Stray drops of dilute acid or ammonia can fall through a window in a machine's deck onto the upper bearing of a lift's ball screw, and something must catch them there. From the front face of the lift's upright and the top of the bearing's housing, the housing is 60 wide and reaches 43 forward, the window above is 76 wide and starts 21 forward, the upright has M4 threads 25 to each side at 6 up and ends 11 up, the lift's blades move up and down from 45 forward, and a comb 74 wide sinks to 4 above the housing, as near as 22 to the upright. It gets wiped out with alcohol and water, and 120 are needed a year.

Height is what this dish lacks: the comb comes down to 4 mm above the housing. The dish is therefore only 3 high, which leaves 1 under the comb, with a floor of 1.5 and a pocket 1.5 deep. The pocket of 80 x 30 holds about 3.5 ml, enough for stray drops that are wiped out regularly.

It is 84 wide, so the pocket reaches 2 past the window at each side. It extends 44 from the upright, which covers the housing and stays 1 clear of the blades.

The screws need more height than 3, so a block 12 thick and 11 high stands at the back, against the upright and 10 behind the comb. It has two holes of 4.5 for M4 screws.

PP stands both the acid and the ammonia. The dish is milled in one piece, since a joint could leak onto the bearing, and the pocket's corners have a radius of 6, which a cloth can follow.

CAD program (build123d, mm):

```python
"""Drip dish."""

from dataclasses import dataclass
from build123d import *

X = Vector(1, 0, 0)
Y = Vector(0, 1, 0)
Z = Vector(0, 0, 1)
MID, MIN, MAX = Align.CENTER, Align.MIN, Align.MAX
ABOVE = (MID, MID, MIN)
CUT = Mode.SUBTRACT


def row(count, pitch, middle=0):
    return [middle + (k - (count - 1) / 2) * pitch for k in range(count)]


CAP = "Cap screw"
FLAT = "Countersunk screw"
CLEARANCE = {3: 3.4, 4: 4.5, 5: 5.5, 6: 6.6, 8: 9}
COUNTERBORE = {3: 6.5, 4: 8, 5: 10, 6: 11, 8: 17}
FLAT_HEAD = 2.24  # times the thread's diameter
WASHER_T = 0.5


@dataclass
class Bolts:
    """A set of like screws. The points lie on the face of the tapped piece, and way is where the screws point."""
    kind: str
    d: int
    length: float
    grip: float  # what is clamped under the head
    way: Vector
    points: list
    sink: float = 0  # depth of the counterbore
    through: float = 0  # thickness of a piece that is tapped right through


PLATE = 12  # structural aluminium plate


@dataclass
class Guide:
    """A profile rail and its ball block."""
    rail_w: float
    rail_h: float
    waist: float
    pitch: float
    hole: float
    head: float
    sink: float
    height: float
    gap: float
    block_w: float
    block_l: float
    steel_l: float
    along: float
    across: float
    thread: int
    deep: float

    def holes(self, length, middle=0):
        return row(int((length - 10) // self.pitch) + 1, self.pitch, middle)

    def block_holes(self):
        return [(a, b) for a in row(2, self.along) for b in row(2, self.across)]


G15 = Guide(15, 15, 11, 60, 4.5, 7.5, 5.3, 28, 4.3, 34, 61.4, 39.4, 26, 26, 4, 5)
SUPPORT_AXIS = 25
BF_L = 20
BF_BEARING_W = 8
BASE_Z = 40  # top face of the machine's base plate
BLADE_W = 90
LIFT_FOOT_AT = Vector(0, 62.5, BASE_Z + G15.height)
SPINE_H = 550
SPINE_AT = Vector(0, 90, LIFT_FOOT_AT.Z + PLATE)
LIFT_SCREW_AT = Vector(0, SPINE_AT.Y - SUPPORT_AXIS, 277)
LIFT_THREAD_L = 328
LIFT_TAIL_AT = LIFT_SCREW_AT + Z * (LIFT_THREAD_L + BF_BEARING_W / 2)
DISH_W, DISH_H, DISH_FLOOR, DISH_BACK = 84, 3, 1.5, 12
DISH_AT = Vector(0, SPINE_AT.Y, LIFT_TAIL_AT.Z + BF_L / 2)
DISH_L, DISH_BACK_H = SPINE_AT.Y - BLADE_W / 2 - 1, SPINE_AT.Z + SPINE_H - DISH_AT.Z
DISH_BOLTS = Bolts(CAP, 4, 20, DISH_BACK + WASHER_T, Y, [DISH_AT + (x, 0, 6) for x in row(2, 50)], through=PLATE)
DRIP_RIM = 2
DRIP_R = 6


def facing(point, way, x_dir=None):
    """A place whose z axis points along way."""
    return Plane(point, x_dir=x_dir or (Y if abs(Vector(way).X) > 0.5 else X), z_dir=way).location


def bore(points, way, d, depth):
    with Locations(*[facing(p, way) for p in points]):
        Cylinder(d / 2, depth, align=ABOVE, mode=CUT)


def clearance_holes(origin, *sets):
    for b in sets:
        seats = [p - origin - b.way * b.grip for p in b.points]
        bore(seats, b.way, CLEARANCE[b.d], b.grip)
        if b.sink:
            bore(seats, -b.way, COUNTERBORE[b.d], b.sink)
        if b.kind == FLAT:
            with Locations(*[facing(p, b.way) for p in seats]):
                Cone(FLAT_HEAD * b.d / 2, b.d / 2, (FLAT_HEAD - 1) * b.d / 2, align=ABOVE, mode=CUT)


with BuildPart() as dish:
    Box(DISH_W, DISH_L, DISH_H, align=(MID, MAX, MIN))
    Box(DISH_W, DISH_BACK, DISH_BACK_H, align=(MID, MAX, MIN))
    with BuildSketch(Plane.XY.offset(DISH_FLOOR)):
        with Locations((0, -DISH_BACK)):
            RectangleRounded(DISH_W - 2 * DRIP_RIM, DISH_L - DISH_BACK - DRIP_RIM, DRIP_R, align=(MID, MAX))
    extrude(amount=DISH_H, mode=CUT)
    clearance_holes(DISH_AT, DISH_BOLTS)

result = dish.part
```
